Something has to stop a 16 g cell from rattling in a toy car's battery bay. The cell is 14.4 mm across and 52 mm long and lies on the closed door; the bay's flat roof is 15.8 mm above the door, and the cell's lane is 15.3 mm wide. The part stays in the bay when the cell is taken out for charging, and must not make the door hard to close. 200,000 a year.

The gap over the cell is 15.8 − 14.4 = 1.4 mm. A soft foam 2 mm thick fills it and is squeezed by 0.6 mm, enough to hold a light cell, while the door still closes by hand. The foam is self-adhesive, so it stays on the roof when the cell comes out.

Pressed in by 0.6 mm, the round cell touches a strip only about 5.8 mm wide. A pad 10 mm wide covers that with 2 mm to spare on each side for careless placing. It is 36 mm long, so it bears on most of the cell and keeps it from tipping. A plain rectangle is cut from strip on a steel-rule die, and its corners are rounded by 1 mm so that they do not peel.

The model, in CadQuery:

```python
"""Cell pad. Self-adhesive foam under the bay's roof; the door presses the cell into it."""

import cadquery as cq

CELL_PAD = (10, 36, 2)

pad = cq.Workplane("XY").box(*CELL_PAD, centered=(True, True, False)).edges("|Z").fillet(1)

result = pad
```
